The toy's head must nod on its neck, and its circuit board stands still inside the head. One bracket carries both; 200,000 a year.

Datum: the neck's flat top, z = 0; x forward, y left.
- Neck top: oval, x 9.6 to 29.4, y ±11.4. Pilots for 2 mm screws at (19, ±5.5), a 2.1 mm hole at (24.5, 0). Wires rise at x 12 to 15, y ±3.
- Head: forks 1.3 mm thick, from y = ±13.1 outward, with 4.2 mm holes at x 20.9, z 1.5. At rest the head leans 15° forward; it tips back 10°.
- Shelves on the forks, inward to y = ±10.4, must land at both ends of the nod. In the head's own axes they lie 4 mm above the pivot in front and 2 mm behind.
- Board: 1 mm thick, upright, back face at x 27, foot at z 1.5. It is 23 mm wide up to z 11.1, where wings begin that reach y = ±18.4. The head's spring pushes back on its front at z 26.1, with about 2 N at rest and 3.6 N when the head is tipped back; a switch on its front, at z 17.3, is pressed the same way.

The rear shelves land with up to 12 N in all.

I make this as one ABS moulding: a 1.5 mm plate with everything else standing on it. The pivot pins are 4 mm across and reach y = ±15.8, through the forks. Their axis lies on the plate's top face, so the mould parts there and the pins come out round without slides.

Cheeks along both sides take the stops. Their tops slope 15° in front and 5° behind, which are the shelves' own angles at each end of the nod. The shelves land flat and press the bracket down on the neck, not off it.

Two posts, 9 mm high, have slots for the board's edges, with 0.05 mm of play on each face at the foot and, through the draft, 0.16 mm at the top. Left loose, the board would rock by about 0.5 mm at the spring and could lift out, so it is glued into the slots. Gussets brace them from behind. A cross rib, 4 mm high, stiffens the plate near the pins.

A 2 mm peg and two screws fix the bracket. A notch at the rear, forward to x = 15.4, passes the wires.

CAD program (build123d, mm):

```python
"""Neck bracket. In the body's x and y, with its underside on z = 0."""

import math
from build123d import *

DRAFT = 0.7
WALL, RIB = 1.6, 1.2
SCREW_HOLE = 2.3
SHAFT_PLAY = 0.1
LEAD_IN = 0.3
HEAD_LEAN = 15
NOD = 10  # the head tips back so far
STOP_HIGH = {1: 4, -1: 2}
STOP_FROM = {1: 8.5, -1: -7}
NECK_SCREWS, NECK_DOWEL, DOWEL_D = [(19, 5.5), (19, -5.5)], (24.5, 0), 2
WIRE_SLOT = (12, 19), (-3.2, 3.2)  # the neck's slot for the wires and their plugs; the notch here takes its width
BRACKET_T, BRACKET_X, BRACKET_NOTCH, BRACKET_HALF, POST_H, POST_W, GUSSET = 1.5, (10.5, 33), 15.4, 12.8, 9, 2.6, 5
NOD_X, NOD_PIN_D, NOD_PIN_SPAN, BEAM_X, BEAM_H = 20.9, 4, (11.8, 15.8), 22.2, 4
BOARD_X = 27
BOARD_W = 23
BOARD_T = 1
LOW = (Align.CENTER, Align.CENTER, Align.MIN)
CUT = Mode.SUBTRACT


def sin(degrees):
    return math.sin(math.radians(degrees))


def cos(degrees):
    return math.cos(math.radians(degrees))


def tan(degrees):
    return math.tan(math.radians(degrees))


def span(middle, width):
    return middle - width / 2, middle + width / 2


def pin(at, d, start, end, mode=Mode.ADD):
    """A plain round pin or hole."""
    with Locations((*at, min(start, end))):
        Cylinder(d / 2, abs(end - start), align=LOW, mode=mode)


def cone(at, start_d, end_d, start, end, mode=Mode.ADD):
    low, high = (start_d, end_d) if start < end else (end_d, start_d)
    with Locations((*at, min(start, end))):
        Cone(low / 2, high / 2, abs(end - start), align=LOW, mode=mode)


def block(xs, ys, zs, mode=Mode.ADD):
    with Locations((min(xs), min(ys), min(zs))):
        Box(*(abs(b - a) for a, b in (xs, ys, zs)), align=Align.MIN, mode=mode)


def rib(xs, ys, tip, root, mode=Mode.ADD):
    """A rib or pocket that spans xs and ys at its tip, and widens by the draft toward its root."""
    grow = 2 * abs(root - tip) * tan(DRAFT)
    with BuildSketch(Plane((sum(xs) / 2, sum(ys) / 2, root), x_dir=(1, 0, 0), z_dir=(0, 0, tip - root)), mode=Mode.PRIVATE) as foot:
        Rectangle(abs(xs[1] - xs[0]) + grow, abs(ys[1] - ys[0]) + grow)
    extrude(foot.sketch, abs(root - tip), taper=DRAFT, mode=mode)


def cheek_top(x, side):
    """Where the shelves of the face (1) or the rear shell (-1) land at that end of the nod."""
    lean = HEAD_LEAN if side > 0 else HEAD_LEAN - NOD
    drawn = STOP_HIGH[side] - abs((x - NOD_X) * cos(lean) - STOP_FROM[side]) * tan(DRAFT)
    return x, BRACKET_T + (drawn - (x - NOD_X) * sin(lean)) / cos(lean)


slot, top = (BOARD_X - SHAFT_PLAY / 2, BOARD_X + BOARD_T + SHAFT_PLAY / 2), BRACKET_T + POST_H
with BuildPart() as bracket:
    block(BRACKET_X, span(0, 2 * BRACKET_HALF), (0, BRACKET_T))
    block((BRACKET_X[0], BRACKET_NOTCH), WIRE_SLOT[1], (0, BRACKET_T), CUT)
    fillet(bracket.edges().filter_by(Axis.Z).filter_by_position(Axis.Y, *WIRE_SLOT[1]), 1)
    with BuildPart(mode=Mode.PRIVATE) as side:
        outer = BRACKET_HALF - 0.15
        # The cheek: both stops press it down on the neck
        cheek = [(BRACKET_X[0], BRACKET_T), cheek_top(BRACKET_X[0], -1), cheek_top(slot[0], -1), cheek_top(slot[1], 1), cheek_top(BRACKET_X[1], 1), (BRACKET_X[1], BRACKET_T)]
        extrude(Plane.XZ.offset(-outer) * Face(Wire.make_polygon(cheek)), POST_W - 0.15, (0, -1, 0))
        rib((slot[0] - RIB, slot[1] + RIB), (BRACKET_HALF - POST_W, outer), top, BRACKET_T)
        rib(slot, (0, BOARD_W / 2 + SHAFT_PLAY / 2), BRACKET_T, top, CUT)
        gusset = [(slot[0] - RIB / 2, BRACKET_T), (slot[0] - RIB - GUSSET, BRACKET_T), (slot[0] - RIB / 2, BRACKET_T + GUSSET)]
        extrude(Plane.XZ.offset(POST_W - BRACKET_HALF) * Face(Wire.make_polygon(gusset)), RIB, (0, 1, 0))
        with Locations(Plane((NOD_X, 0, BRACKET_T), z_dir=(0, 1, 0))):
            pin((0, 0), NOD_PIN_D, NOD_PIN_SPAN[0] - NOD_PIN_D, NOD_PIN_SPAN[1] - LEAD_IN)
            cone((0, 0), NOD_PIN_D, NOD_PIN_D - 2 * LEAD_IN, NOD_PIN_SPAN[1] - LEAD_IN, NOD_PIN_SPAN[1])
        block(BRACKET_X, (0, NOD_PIN_SPAN[0]), (-NOD_PIN_D, 0), CUT)
        mirror(about=Plane.XZ)
    add(side.part)
    rib(span(BEAM_X, WALL), span(0, 2 * BRACKET_HALF - 0.8), BRACKET_T + BEAM_H, BRACKET_T)
    pin(NECK_DOWEL, DOWEL_D, -WALL, 0)
    for at in NECK_SCREWS:
        pin(at, SCREW_HOLE, 0, BRACKET_T, CUT)

result = bracket.part
```
